An inductive switch must tell whether a gripper jaw is open or closed. The piece it detects rides in the jaw; please design that piece so that the same one reports "closed" on the left jaw and "open" on the right.

Zero is the floor of a dovetail groove in the jaw: 13.5 mm wide there, 60° flanks, 4.2 mm deep, 28.5 mm long from the jaw's outer end. The switch, 8 mm across, looks down from 5.05 mm. Its axis is 6.5 mm inside the jaw's end when closed and 12.5 mm when open. It is on within 1.2 mm of steel and off beyond 2.2 mm.

An M3 set screw presses across the groove, 1.6 mm above the floor and 2.7 mm from the end. The jaw is tapped for it from both sides, so it can press from either. The user shifts the piece to set the switching point, and must be able to pull it back out. Oil and chips are about. 2,000 a year.

The switch needs steel close on one side of an edge and far on the other. The cam is 21 mm long, with the edge in the middle. Set flush, the edge lies 10.5 mm from the jaw's end, between the switch's two positions. Turned toward or away from the jaw's end, the same pad reports either state.

The pad is 4.1 mm high, 0.95 mm under the switch. Beyond the edge the top drops to 2.7 mm, a gap of 2.35 mm. A 7 mm pocket right beside the pad goes down to 1.2 mm and opens the gap to 3.85 mm, which makes the change clear.

The rear side follows the dovetail. The front has an upright land, so the screw's flat point bears squarely and wedges the cam into the rear flank. An M1.6 thread in each end takes a screw to pull it by.

Free-cutting steel is magnetic and mills easily; it is blackened against rust.

CAD program (OpenSCAD, mm):

```openscad
// Switch cam.

$fn = 96;
eps = 0.01;

M1_6 = [1.6, 0.35, 1.25];
DRILL_POINT = 140;
DOVETAIL_W = 13.5;
DOVETAIL_ANGLE = 60;
DOVETAIL_LEAN = 1 / tan(DOVETAIL_ANGLE);
CAM_H = 4.1;
CAM_LOW = 2.7;
CAM_L = 21;
CAM_PAD = 10.5;
CAM_PLAY = 0.2;
CAM_FOOT = 0.5;
CAM_POCKET = 7;
CAM_POCKET_R = 2.5;
CAM_FLOOR = 1.2;
PAD_EDGE_X = CAM_PAD - CAM_L / 2;
PULLER_Z = CAM_LOW / 2;
PULLER_TAP = 2;
PULLER_DRILL = 2.6;

function point_length(d) = d / 2 / tan(DRILL_POINT / 2);

// A thread of diameter d and depth tap, over a drilled hole with the drill's point; it goes down from z = 0.
module threaded_hole(d, tap, drill_d, drill) {
    rotate_extrude()
        polygon([
            [0, eps], [d / 2, eps], [d / 2, -tap],
            [drill_d / 2, -tap], [drill_d / 2, -drill],
            [0, -drill - point_length(drill_d)]
        ]);
}

// Half the dovetail's width at z above its floor.
function cam_flank(z) = DOVETAIL_W / 2 - DOVETAIL_LEAN * z;

CAM_LAND_Y = CAM_PLAY - cam_flank(CAM_LOW);

module cam() {
    difference() {
        // The screw's whole point bears on the upright land in front, and wedges the rear flank into the dovetail
        rotate([90, 0, 90])
            linear_extrude(CAM_L, center = true)
                polygon([
                    [cam_flank(CAM_FOOT), 0],
                    [cam_flank(CAM_FOOT), CAM_FOOT],
                    [cam_flank(CAM_H), CAM_H],
                    [CAM_PLAY - cam_flank(CAM_H), CAM_H],
                    [CAM_LAND_Y, CAM_LOW],
                    [CAM_LAND_Y, 0]
                ]);

        // Beside the pad, a step and a pocket take the steel out of the switch's range
        translate([PAD_EDGE_X, -DOVETAIL_W / 2, CAM_LOW])
            cube([CAM_L, DOVETAIL_W, CAM_H]);
        translate([PAD_EDGE_X + CAM_POCKET / 2, 0, CAM_FLOOR])
            linear_extrude(CAM_H)
                offset(r = CAM_POCKET_R)
                    square(CAM_POCKET - 2 * CAM_POCKET_R, center = true);

        // A thread in each end, for a setting screw to pull it by
        for (side = [-1, 1])
            translate([side * CAM_L / 2, 0, PULLER_Z])
                rotate([0, side * 90, 0])
                    threaded_hole(M1_6[0], PULLER_TAP, M1_6[2], PULLER_DRILL);
    }
}

cam();
```
